- Holds battery and power board in the rear half of a model submarine; one a year.
- Datum: middle of the hull's central ring, on its axis. The ring's inner rib has its rear face 5 mm aft, bore 60 mm, with M3 threads at radius 34.5, 20° to each side of the bottom.
- Pack: four AA cells side by side, 57.6 × 14.6 × 51 mm with round sides, 112 g. It slides in from behind and is held there by a swivelling plate on one 2.9 mm tapping screw.
- Board: 60 × 21 mm, above the pack on the starboard side, with 2.2 mm tapping screws 17.5 aft, 19.5 to starboard, and 59 aft, 33.5 to starboard.
- A beam crosses from 6 to 13.5 mm aft, its underside 10.7 mm below the axis.
- The rear shell slides over everything with a bore of 78 mm. At the very bottom a boss in it, 7 mm across, reaches in to 36 mm from the axis; it comes to rest 38.5 mm aft.
- Before each run the boat is held nose down.

Trough, flange, shelf and screw posts in one piece are easy to print in nylon and awkward any other way. The trough follows the pack with 0.3 mm of play and a 1.5 mm wall. Its centre lies 18.5 mm below the axis. There its round lower corners reach a radius of 37.5 mm, so the shell's bore passes with 1.5 mm to spare.

A flange, 2.5 mm thick, sits on the ring's face with two screws. When the boat hangs nose down, the pack rests on a rim at the trough's front, 12 mm aft; the rest of that end is open. A post under the trough takes the plate's screw. It ends 33.5 mm below the axis, so the shell's boss passes under it with 2.5 mm to spare.

The top is open, and its edge stays 1 mm below the crossing beam. The board's shelf begins 1 mm behind that beam. It is 2 mm thick, stands on a side wall 0.3 mm above the pack, and has two posts 3.5 mm high, so that solder joints under the board stay clear.

The model, in CadQuery:

```python
"""Battery rack. About the ring's middle; the pack slides in from behind, under the power board's shelf."""

from math import cos, radians, sin
import cadquery as cq

CLEAR = {2: 2.4, 2.5: 2.9, 3: 3.2, 4: 4.5}
PILOT = {2.2: 1.7, 2.9: 2.3}  # for tapping screws in nylon
RING_W = 20
RING_STEP = 5
RING_BORE = 60
FRAME_PCR = 34.5  # screws of the inner frames
RACK_SCREWS = (160, 200)
BEAM_X = (6, 13.5)
FRAME_T, FRAME_R, TRAY_T, STANDOFF_H, STANDOFF_D = 2.5, 38.3, 2, 3.5, 5.2
SHELF_Y = (17, 36)
PACK_W, PACK_T, PACK_L, PACK_X, PACK_Z = 57.6, 14.6, 51, 12, -18.5  # four AA cells side by side
RACK_WALL = 1.5
RACK_PLAY = 0.3
KEEPER_Z = -30
POWER = (60, 21, ((-27, -7), (14.5, 7)), {"battery": (25, -6), "receiver": (-20, -6), "reeds": (-27, 4), "fins": (26.5, 5), "stop": (-21.3, 1.2)})
POWER_AT = (44.5, 26.5)


def clocked(r, clocks):
    """y and z of places round the hull's axis."""
    return [(-r * sin(radians(c)), r * cos(radians(c))) for c in clocks]


def frame_flange(first, last, screws, radii=(RING_BORE / 2, FRAME_R)):
    """The sector that lies on the ring's rib, between two clock angles."""
    plane = cq.Workplane("YZ", origin=(RIB_X, 0, 0))
    corners = clocked(2 * FRAME_R, [first + (last - first) * k / 4 for k in range(5)])
    sector = plane.polyline([(0, 0), *corners]).close().extrude(FRAME_T)
    holes = plane.pushPoints(clocked(FRAME_PCR, screws)).circle(CLEAR[3] / 2 + 0.1).extrude(FRAME_T)
    return plane.circle(radii[1]).circle(radii[0]).extrude(FRAME_T).intersect(sector).cut(holes)


def block(x, y, z):
    """A box between pairs of coordinates."""
    return cq.Workplane(origin=(x[0], y[0], z[0])).box(x[1] - x[0], y[1] - y[0], z[1] - z[0], centered=False)


def slot(x, z, width, height):
    """A round-sided bar along the hull, between two x."""
    return cq.Workplane("YZ", origin=(x[0], 0, z)).slot2D(width, height).extrude(x[1] - x[0])


RIB_X = RING_W / 2 - RING_STEP
SHELF_Z = PACK_Z + PACK_T / 2 + RACK_PLAY
SHELF_POSTS = [(POWER_AT[0] + x, POWER_AT[1] + y) for x, y in POWER[2]]
RACK_END = PACK_X + PACK_L + RACK_PLAY

wide, thick = PACK_W + 2 * RACK_PLAY, PACK_T + 2 * RACK_PLAY

# only a rim stops the pack
rim = slot((RIB_X + 0.3, PACK_X), PACK_Z, wide + 2 * RACK_WALL, thick + 2 * RACK_WALL).cut(
    slot((RIB_X, RIB_X + PACK_X), PACK_Z + 3, wide - 14, thick)
)
walls = (
    slot((PACK_X, RACK_END), PACK_Z, wide + 2 * RACK_WALL, thick + 2 * RACK_WALL)
    .union(block((PACK_X, RACK_END), (-3.5, 3.5), (KEEPER_Z - 3.5, KEEPER_Z + 4.5)))
    .cut(slot((PACK_X, RACK_END), PACK_Z, wide, thick))
)
open_top = block((RIB_X, RACK_END + 1), (-wide, wide), (PACK_Z + thick / 2 - 0.8, PACK_Z + 1.5 * thick - 0.8))

shelf_top = cq.Workplane("XY", origin=(0, 0, SHELF_Z + TRAY_T))
standoffs = shelf_top.pushPoints(SHELF_POSTS).circle(STANDOFF_D / 2).extrude(STANDOFF_H)
post_holes = (
    shelf_top.workplane(offset=STANDOFF_H)
    .pushPoints(SHELF_POSTS)
    .circle(PILOT[2.2] / 2)
    .extrude(-(STANDOFF_H + TRAY_T))
)
keeper_hole = cq.Workplane("YZ", origin=(RACK_END, 0, KEEPER_Z)).circle(PILOT[2.9] / 2).extrude(-10)

result = (
    rim.union(walls)
    .cut(open_top)
    .union(frame_flange(128, 232, RACK_SCREWS))
    .union(block((RIB_X + 1, PACK_X), (-3.5, 3.5), (KEEPER_Z - 3.5, PACK_Z - thick / 2)))
    .union(block((BEAM_X[1] + 1, RACK_END), (wide / 2, wide / 2 + RACK_WALL + 0.5), (PACK_Z - 2, SHELF_Z)))
    .union(block((BEAM_X[1] + 1, RACK_END), SHELF_Y, (SHELF_Z, SHELF_Z + TRAY_T)))
    .union(standoffs)
    .cut(post_holes)
    .cut(keeper_hole)
)
```
